- The fixed half of the end stop for a robot's turning base. A steel dog on the turntable swings into it from either side.
- It stands on a cast-iron boss, about 175 mm across and 47 mm deep, centred 172 mm behind the base axis. The boss's top may be cut down 6 mm and tapped; heights below are from that cut floor.
- It carries a polyurethane tube of 20 mm bore, 44 mm outside and 42 mm long, whose top must stay below 60 mm. The tube's bore has a 2 mm chamfer at the foot, which leaves room for a root radius.
- The dog strikes across the boss, between heights 34 and 60 mm.
- The stalled drive pushes with 6.6 kN and must leave no set. A runaway at full speed brings about 220 J, which may ruin the post but not the base.
- The turntable's skirt overhangs the tube's front edge at 64 mm. A damaged post has to come out with the robot standing.
- Yearly need: 300.

The post should be the weakest link, but only just. The dog's push centres 30 mm above the foot, so 6.6 kN makes 198 N m. On a 20 mm round that is about 250 MPa, under the 335 that S355 has in bar this thick. The section goes fully plastic at about 15 kN, and from there the post bends and takes up energy that would otherwise reach the iron. I leave the steel soft so that it bends and doesn't break.

A pin pressed into the boss would load the iron with every blow and couldn't be drawn upward, as the skirt overhangs its buffer. So post and foot are milled in one from flat bar. The foot, 130 x 45 x 16 mm, lies in a slot 6 mm deep whose end walls take the push. Two M12 screws, 90 mm apart, hold it down. With them out, it slides off rearward. A 2 mm radius eases the root.

The model, in FreeCAD:

```python
"""Stop post. Holds the stalled drive, 6.6 kN, without set. In a runaway at full speed and reach it bends, from 15 kN on, and so takes up the swing that its buffer can't.
Its long foot spreads that blow over the base, whose iron carries no press fit. With two screws out, it slides off rearward from under the turntable's skirt and is renewed."""

import FreeCAD as App
import Part
from FreeCAD import Vector

CLEARANCE = {3: 3.4, 4: 4.5, 5: 5.5, 6: 6.6, 8: 9, 10: 11, 12: 13.5, 16: 18}
LEAD_IN = 0.5  # half the chamfer on the post's tip
BUFFER_H = 42
BUFFER_CORE_D, BUFFER_ROOT, BUFFER_FOOT, BUFFER_SPAN, BUFFER_THREAD = 20, 2, (130, 45, 16), 90, 12

BUFFER_SPOTS = [(-BUFFER_SPAN / 2, 0), (BUFFER_SPAN / 2, 0)]


def circles_at(shape, z):
    """The circular edges at a height."""
    return [e for e in shape.Edges if isinstance(e.Curve, Part.Circle) and abs(e.CenterOfMass.z - z) < 1e-4]


core, foot = BUFFER_CORE_D / 2, BUFFER_FOOT[2]
post = Part.makeBox(*BUFFER_FOOT, Vector(-BUFFER_FOOT[0] / 2, -BUFFER_FOOT[1] / 2, 0))
post = post.fuse(Part.makeCylinder(core, foot + BUFFER_H)).removeSplitter()
post = post.makeFillet(BUFFER_ROOT, circles_at(post, foot))
post = post.makeChamfer(2 * LEAD_IN, circles_at(post, foot + BUFFER_H))
for x, y in BUFFER_SPOTS:
    post = post.cut(Part.makeCylinder(CLEARANCE[BUFFER_THREAD] / 2, foot, Vector(x, y, 0)))

result = post
Part.show(result)
```
